80 a year, for the wheels of an omnidirectional cart.

- The hub joins the drive shaft to two side plates that hold slanted rollers. Datum: the shaft's shoulder, z outward.
- Shaft: 50 mm k6, 61 long, with an R2.5 fillet at z = 0. Key 14 x 9 x 50, 5.5 deep in the shaft, from z = 8 to 58. An M16 bolt with a 70 mm washer closes the shaft's end.
- Side plates: they seat at z = 0 and z = 138. Each has a 200 mm register, 3 deep, a 150 mm opening, and six M10 bolts on a 175 circle that reach 16 mm past the seat.
- Rollers turn between the plates; at mid-width they come within 102.5 mm of the axis.
- Load: 8.6 kN on the rim, up to 58 mm either side of mid-width; torque 200 N m, peaks of 450.
- The shaft's bolt must be reachable from outside.

A deep cup with a boss would waste much bar if turned from solid, so it is sand-cast in ductile iron EN-GJS-500-7, web up. The pocket stays as cast; register, faces and bore are turned.

The web is 22 mm thick at the shoulder's end, and the pocket opens outward, so the bolt is reached through the wheel. The pocket narrows from 150 to 144 mm, and the boss grows from 84 to 87, as draft. Fillets of 8 mm join both to the web.

The rim is 199.85 mm across for the plates' register, and passes the rollers with 2.6 mm. It is about 25 thick at its mouth, so the M10 threads, 22 deep, stand in full metal.

The boss is 62 long, 1 more than the shaft, so the washer clamps the hub. A 2.5 mm chamfer clears the shaft's fillet. The broached keyway is 3.8 deep; at 450 N m the key presses on it with about 143 MPa. Grey iron of 250 MPa strength should bear no more than about 125 there; the ductile iron yields at about 300, twice the pressure.

The part in CadQuery (millimetres):

```python
"""Wheel hub. z = 0 is its mid-width and z points outward; the shaft's shoulder, the brief's datum, lies at z = -69."""

import cadquery as cq

SIDES = (1, -1)  # outer end, shoulder's end
PITCH = {3: 0.5, 4: 0.7, 5: 0.8, 6: 1, 8: 1.25, 10: 1.5, 12: 1.75, 16: 2, 20: 2.5}  # ISO metric coarse
SIDE_PLATE_IN = 66
WHEEL_OPENING = 150
WHEEL_BOLTS = 6
WHEEL_BOLT_CIRCLE = 175
WHEEL_BOLT = 10
HUB_D, HUB_SPIGOT, HUB_WEB, HUB_BOSS_D, HUB_BOSS_L, HUB_DRAFT, HUB_FILLET = 200, 3, 22, 84, 62, 3, 8
HUB_HALF, HUB_THREAD = SIDE_PLATE_IN + HUB_SPIGOT, 22
SHAFT_D = 50
HUB_KEY = (14, 9, 50, 5.5)
HUB_KEYWAY = 3.8
HUB_RIM = HUB_D - 0.15
HUB_RIM_CHAMFER = 0.5
HUB_SEAT_FILLET = 2.5


def tap_drill(thread):
    return round(thread - PITCH[thread] + 0.01, 1)


def tap_hole_depth(thread, depth):
    return depth + 3 * PITCH[thread]


HUB_FLOOR, HUB_BOSS_TOP = HUB_WEB - HUB_HALF, HUB_BOSS_L - HUB_HALF
# half section as (radius, z)
HUB = [
    (SHAFT_D / 2, -HUB_HALF + HUB_SEAT_FILLET),
    (SHAFT_D / 2 + HUB_SEAT_FILLET, -HUB_HALF),
    (HUB_RIM / 2 - HUB_RIM_CHAMFER, -HUB_HALF),
    (HUB_RIM / 2, -HUB_HALF + HUB_RIM_CHAMFER),
    (HUB_RIM / 2, HUB_HALF - HUB_RIM_CHAMFER),
    (HUB_RIM / 2 - HUB_RIM_CHAMFER, HUB_HALF),
    (WHEEL_OPENING / 2, HUB_HALF),
    (WHEEL_OPENING / 2 - HUB_DRAFT, HUB_FLOOR),
    ((HUB_BOSS_D + HUB_DRAFT) / 2, HUB_FLOOR),
    (HUB_BOSS_D / 2, HUB_BOSS_TOP),
    (SHAFT_D / 2, HUB_BOSS_TOP),
]

hub = (
    cq.Workplane("XZ")
    .polyline(HUB)
    .close()
    .revolve(360, (0, 0, 0), (0, 1, 0))
    # both circles at the floor of the recess
    .edges(cq.selectors.BoxSelector((-1, -1, HUB_FLOOR - 0.1), (1, 1, HUB_FLOOR + 0.1)))
    .fillet(HUB_FILLET)
)

keyway = cq.Workplane("XY", origin=(0, 0, -HUB_HALF)).box(
    SHAFT_D / 2 + HUB_KEYWAY, HUB_KEY[0], HUB_BOSS_L, centered=(False, True, False)
)
hub = hub.cut(keyway)

# blind threads: the tap drill's hole, opened to the thread's diameter over the thread's depth
for s in SIDES:
    end = cq.Workplane(cq.Plane(origin=(0, 0, s * HUB_HALF), xDir=(1, 0, 0), normal=(0, 0, s)))
    hub = (
        hub.copyWorkplane(end)
        .polarArray(WHEEL_BOLT_CIRCLE / 2, 0, 360, WHEEL_BOLTS)
        .cboreHole(tap_drill(WHEEL_BOLT), WHEEL_BOLT, HUB_THREAD, tap_hole_depth(WHEEL_BOLT, HUB_THREAD))
    )

result = hub
```
